This part keeps a folding aircraft arm shut while the machine stands on the ground. In flight the joint presses itself closed.

The datum is the pivot pin's axis, x pointing out along the arm and y up. The pivot is a 5 mm steel pin. A second 5 mm pin, on the half that swings away, sits at (14, 0) when the joint is shut. The part works in a slot 5.7 mm wide, open at the top, with its floor at y −15; a spring washer beside it takes 0.7 mm of that width.

A 5 mm safety pin slides across the slot at (0.5, −9.5). It must go in only when the joint is properly latched, and then stop the part from opening.

A 3 g landing pulls the second pin outward with 500 N. One finger must work the latch, hundreds of times a year, in grit and rain. It must pull out small play and stay put by itself. Yearly need: 600.

Grit and a sliding pin call for a hard, rust-resistant edge, so this is stainless 420, laser-cut from 5 mm sheet, which leaves the washer its 0.7 mm. It is hardened to 45 HRC, tumbled and blackened. The 5.1 mm pivot hole is drilled.

The throat is a 6 mm wide arc, struck about a point 0.9 mm under the pivot. Over the 14 mm to the catch pin that makes a ramp of 3.7 degrees. Turning the hook draws the pin in, and the angle is small enough for steel on steel to hold by friction.

A heel reaches down beside the safety pin with 0.8 mm between them. If the hook is partly open, the heel blocks the pin's way in. Fully open, it still does: after 81 degrees the tail lies on the arm's top, at y −15.5, and 1.5 mm of the heel's back stands in the 5 mm pin's way. That is why the outline's corner behind the pivot is at (−8.6, 6.4): with the corner at (−6, 4), further in along the tail's underside, the heel would clear the pin by 0.05 mm, and the pin could go in with the joint unlatched. Once the pin is in, the heel meets it after about 5 degrees, long before the throat lets go.

A tail rises behind the pivot, about 24 mm from it, as a lever for the finger.

CAD program (build123d, mm):

```python
"""Latch hook. The throat is struck about a point under the pivot: a self-locking ramp of 3.7 degrees, which draws the joint shut with 0.13 to spare either way, the pivot's play counted, before the throat ends or the heel keeps the safety pin out.
Its heel keeps the safety pin out of a partly or fully open hook, and meets the pin after 5 degrees."""

import math
from build123d import *

UP = (0, 0, 1)
DOWN = (0, 0, -1)
OUT = (1, 0, 0)
LATCH_X = 7
LATCH_PIN_D = 5
HOOK_T = 5
THROAT_W, THROAT_OFFSET, THROAT_SPARE = 6, 0.9, 12
HOOK_CORNERS = [(-8, -12, 2), (-2.8, -12.5, 1), (-2.8, -6.2, 1.2), (21, -7, 1.5), (22.5, 5, 5), (15, 12, 5), (0, 10, 5), (-15, 20, 2), (-19, 16, 2), (-8.6, 6.4, 4)]  # the last keeps the heel in the safety pin's way when the hook is fully open
FOOT = (Align.CENTER, Align.CENTER, Align.MIN)


def on(at, up=UP):
    """A place at a point, with its z along up."""
    return Location(Plane(origin=at, z_dir=up))


def rod(at, along, d, length, mode=Mode.ADD):
    with Locations(on(at, along)):
        Cylinder(d / 2, length, align=FOOT, mode=mode)


def rounded(corners, closed=True):
    """Lines and arcs through (point, radius) corners."""
    points, edges, ends = [Vector(p) for p, _ in corners], [], []
    for k, (b, (_, r)) in enumerate(zip(points, corners)):
        if not r or not closed and k in (0, len(points) - 1):
            ends.append((b, None, b))
            continue
        u, v = (points[k - 1] - b).normalized(), (points[(k + 1) % len(points)] - b).normalized()
        half = math.radians(u.get_angle(v)) / 2
        ends.append((b + u * (r / math.tan(half)), b + (u + v).normalized() * (r / math.sin(half) - r), b + v * (r / math.tan(half))))
    for k, (a, m, b) in enumerate(ends):
        if m:
            edges.append(Edge.make_three_point_arc(a, m, b))
        if closed or k < len(ends) - 1:
            edges.append(Edge.make_line(b, ends[(k + 1) % len(ends)][0]))
    return edges


def outline(corners, plane=Plane.XY):
    """A face from (x, y) or (x, y, radius) corners."""
    return plane * Face(Wire(rounded([((c[0], c[1]), c[2] if len(c) > 2 else 0) for c in corners])))


def plain(at, along, d, depth):
    return {"at": list(at), "along": list(along), "d": d, "depth": depth}


def drill(holes):
    for hole in holes:
        rod(hole["at"], hole["along"], hole.get("ream", hole["d"]), hole["depth"], Mode.SUBTRACT)
        if "tap" in hole:
            rod(hole["at"], hole["along"], hole["tap"], hole["tap_depth"], Mode.SUBTRACT)


HOOK_HOLES = [plain((0, 0, HOOK_T), DOWN, LATCH_PIN_D + 0.1, HOOK_T)]

pin = Vector(2 * LATCH_X, THROAT_OFFSET)
with BuildPart() as hook:
    with BuildSketch() as sketch:
        add(outline(HOOK_CORNERS))
        with BuildLine(mode=Mode.PRIVATE) as path:
            CenterArc((0, -THROAT_OFFSET), pin.length + (LATCH_PIN_D - THROAT_W) / 2, Vector(OUT).get_angle(pin) + THROAT_SPARE, -65)
        SlotArc(path.wire(), THROAT_W, mode=Mode.SUBTRACT)
        fillet([v for v in sketch.vertices() if 5 < v.X < 18 and v.Y < -5], 1.2)
    extrude(amount=HOOK_T)
    drill(HOOK_HOLES)

result = hook.part
```
